- Upper grip of garden shears, bare-handed and often wet; it also carries the latch.
- Datum, in mm, shut: pivot (0, 0), x forward, y up, z = 0 the grips' mid-plane.
- Hook tang: 3.5 plate from z = −3.5 to 0, ending at x = −41; 3.2 rivets at (−19, 15) and (−35, 20.3).
- Spring: 10.5 bore, centre (−28.5, 5.5), axis at 79°, upper end 6.5 from centre. The blade's tongue, z = 0 to 3.5, needs a stop inside it.
- Latch loop: 1.6 wire, hinged at (−130.4, 11.3), legs 12.4 over their outsides, pressing outward. It folds forward; its nose then lies near (−107.6, 15) and a finger must reach it.
- Palm load: 300 N at x = −100.
- The press can't fold walls inward.
- Quantity: 200,000 a year.

The palm needs width and the tang needs a close slot, so one 1.8 mm sheet of S355 is pressed into a channel that does both. It is 7.5 mm wide at the tang, with a 3.9 mm slot that leaves room for powder coat. It flares to 16 mm between x = −39 and −58. The narrow part is centred on the tang and the grip on z = 0.

At x = −56 the palm's load gives 13.2 N·m over about 85 mm³, or 155 MPa, under half the yield.

The cheek on the blade's side keeps a tongue that enters the spring and meets the blade's tongue. The other cheek is cut away there.

At the tail, two ears with 3 mm holes take the loop, and their inner faces, 12.4 mm apart, rub its legs. Further forward the grip narrows to 13 mm, so the folded loop rests on its rim, over a finger notch. Studs 0.4 mm high help a wet hand.

The model, in FreeCAD:

```python
"""Upper handle."""

import FreeCAD as App
import Part
from FreeCAD import Vector
from math import cos, radians, sin, tan

PLATE = 3.5  # blade and hook, as ground
SQUEEZE = 1.3  # degrees past the latched place, which free the loop
SPRING_L = 13
SPRING_ARM, SPRING_LEAN, SEAT_W = 29, 11, 14
TONGUE_ROOT, TONGUE_TIP, TONGUE_CORNER = 6.2, 5.6, 0.8  # a tongue enters each end of the spring
TONGUE_TRIM = 0.1  # degrees a side, by which a handle's trimmed edge stands proud at the closing stop
CHEEK_HOLE = 3.4
RIVETS = [(-19, 15), (-35, 20.3)]
SHEET, COAT_ROOM = 1.8, 0.2  # the rivets close what the coat leaves of that room
CHEEK_W = PLATE + 2 * (COAT_ROOM + SHEET)
GRIP_W, CROWN = 16, 5  # width, and rise of the rounded back
BACK = [(-8, 20.4), (-20, 24), (-31, 27.2), (-36, 28.6), (-40, 29), (-45, 28), (-56, 25.4), (-70, 23.8),
        (-84, 24.1), (-97, 24.4), (-112, 23.4), (-125, 20.4), (-135, 16.3), (-143, 9.3)]
FLARE = (-39, -58)  # from cheeks to grip
WAIST_W, WAIST_IN, WAIST_OUT = 13, (-84, -104), (-112, -128)  # at its finger notch, so that the loop folds against its rim
STATIONS, MOUTH = 48, 0  # sections along a handle, and about the y that its walls reach untrimmed
STUD_R, STUD_H, STUD_PITCH = 0.8, 0.4, 2
STUD_LINES, STUD_SPREAD = 7, 17  # lines, and degrees between them round the back
STUDDED = (-56, -139)
EAR_AT, EAR_HOLE = (-130.4, 11.3), 3


def by_spring(x, y, radius=0):
    """A corner measured from the spring's middle, along axes that lean with the spring."""
    lean = radians(-SPRING_LEAN)
    x -= SPRING_ARM
    return x * cos(lean) - y * sin(lean), x * sin(lean) + y * cos(lean), radius


def seat():
    """The spring's seat and tongue, from front to rear. The tongues meet end to end, on bare steel, as the closing stop"""
    level, slope = SPRING_L / 2, tan(radians(SQUEEZE / 2 + TONGUE_TRIM))
    root, tip = TONGUE_ROOT / 2, TONGUE_TIP / 2
    tongue = [(root, level), (tip, (SPRING_ARM - tip) * slope), (-tip, (SPRING_ARM + tip) * slope), (-root, level)]
    return [by_spring(SEAT_W / 2, level, 1), *(by_spring(x, y, TONGUE_CORNER) for x, y in tongue), by_spring(-SEAT_W / 2, level, 1)]


FINGER_NOTCH = [(-104.2, 14.3, 3), (-107.5, 16.4, 3), (-111, 14, 3)]
EAR = [(-120.5, 13.2, 2), (-123.3, 15.4, 1.5), (-126, 13.8, 2), (-126.9, 7.6, 3.2), (-132.8, 7.8, 3.2), (-136, 12.6, 2)]
RIM = [(-4.6, 33, 0), (-17.5, 7.8, 1), *seat(), (-45, 13.8, 30), (-56, 14.6, 60), (-76, 13.5, 200), (-96, 14.3, 100),
       *FINGER_NOTCH, *EAR, (-140.8, 9.9, 1), (-145, 12, 0), (-145, 33, 0)]


def outline(corners):
    """The face within the closed outline through a list of rounded corners."""
    points = [Vector(x, y, 0) for x, y, _ in corners]
    edges = []
    for i, (_, _, radius) in enumerate(corners):
        corner = points[i]
        back_way = (points[i - 1] - corner).normalize()
        next_way = (points[(i + 1) % len(points)] - corner).normalize()
        half = back_way.getAngle(next_way) / 2
        start = corner + back_way * (radius / tan(half))
        if i:
            edges.append(Part.LineSegment(end, start).toShape())
        else:
            first = start
        end = start
        if radius:
            middle = corner + (back_way + next_way).normalize() * (radius / sin(half) - radius)
            end = corner + next_way * (radius / tan(half))
            edges.append(Part.Arc(start, middle, end).toShape())
    edges.append(Part.LineSegment(end, first).toShape())
    return Part.Face(Part.Wire(edges))


def ease(x, span):
    """0 before the span, 1 after it, and a smooth step between."""
    t = min(max((x - span[0]) / (span[1] - span[0]), 0), 1)
    return t * t * (3 - 2 * t)


back = Part.BSplineCurve()
back.interpolate([Vector(x, y, 0) for x, y in BACK])
back_length = back.length()


def back_parameter(u):
    """The back's parameter at the fraction u of its length."""
    return back.parameterAtDistance(u * back_length, back.FirstParameter)


def station(u):
    """Plane, half width and rise of a handle's section at u along its back; the plane's y points to the mouth."""
    at, reach = back.value(back_parameter(u)), min(u, 1 - u, 0.12)
    if reach:
        way = back.value(back_parameter(u + reach)) - back.value(back_parameter(u - reach))
    else:
        way = back.tangent(back_parameter(u))[0]
    flare = ease(at.x, FLARE)
    waist = (ease(at.x, WAIST_IN) - ease(at.x, WAIST_OUT)) * (GRIP_W - WAIST_W) / (GRIP_W - CHEEK_W)
    wide = flare - waist
    middle = -PLATE / 2 * (1 - flare)  # the cheeks are offset, so that both grips lie in one plane
    across = Vector(0, 0, -1)
    plane = App.Placement(Vector(at.x, at.y, middle), App.Rotation(across, way.cross(across), way, "ZXY"))
    return plane, (CHEEK_W + (GRIP_W - CHEEK_W) * wide) / 2, CHEEK_W / 2 + (CROWN - CHEEK_W / 2) * wide


def channel(wall):
    """The solid inside a handle's outer face (wall 0) or inner face (wall SHEET), before its rim is trimmed."""
    sections = []
    for i in range(STATIONS + 1):
        plane, half, rise = station(i / STATIONS)
        half, depth = half - wall, abs(plane.Base.y - MOUTH) + wall
        ellipse = Part.Ellipse(Vector(0, rise, 0), half, rise - wall)
        corners = [Vector(half, rise, 0), Vector(half, depth, 0), Vector(-half, depth, 0), Vector(-half, rise, 0)]
        edges = [Part.ArcOfEllipse(ellipse, radians(180), radians(360)).toShape()]
        edges += [Part.LineSegment(a, b).toShape() for a, b in zip(corners, corners[1:])]
        section = Part.Wire(edges)
        section.Placement = plane
        sections.append(section)
    return Part.makeLoft(sections, True, False, False, 8)


def studs():
    """The staggered round studs on a handle's back."""
    front, rear = STUDDED
    rows, solids = round(2 * back_length / STUD_PITCH), []
    for row in range(rows):
        plane, half, rise = station(row / rows)
        if rear < plane.Base.x < front:
            for line in range(row % 2, STUD_LINES, 2):
                turn = radians((line - STUD_LINES // 2) * STUD_SPREAD)
                foot = plane.multVec(Vector(half * sin(turn), rise * (1 - cos(turn)), 0))
                out = plane.Rotation.multVec(Vector(sin(turn) / half, -cos(turn) / rise, 0)).normalize()
                solids.append(Part.makeSphere(STUD_R, foot + out * (STUD_H - STUD_R), out, 10, 90, 360))
    return solids


def cheek_notch():
    """What is cut from the outer cheek: only the inner one, which faces the other lever, keeps its tongue."""
    level, root, tip = SPRING_L / 2, TONGUE_ROOT / 2 + 1, TONGUE_TIP / 2 + 0.2
    return [by_spring(root, level), by_spring(-root, level), by_spring(-tip, 0), by_spring(tip, 0)]


rivet_holes = [Part.makeCylinder(CHEEK_HOLE / 2, 2 * GRIP_W, Vector(x, y, -GRIP_W)) for x, y in RIVETS]
ear_hole = Part.makeCylinder(EAR_HOLE / 2, 2 * GRIP_W, Vector(*EAR_AT, -GRIP_W))

trim = outline(RIM).translated(Vector(0, 0, -GRIP_W)).extrude(Vector(0, 0, 2 * GRIP_W))
handle = channel(0).cut(channel(SHEET)).common(trim)
handle = handle.cut(outline(cheek_notch()).extrude(Vector(0, 0, -GRIP_W)))
for hole in [*rivet_holes, ear_hole]:
    handle = handle.cut(hole)
handle = handle.removeSplitter().fuse(studs())

result = handle
Part.show(result)
```
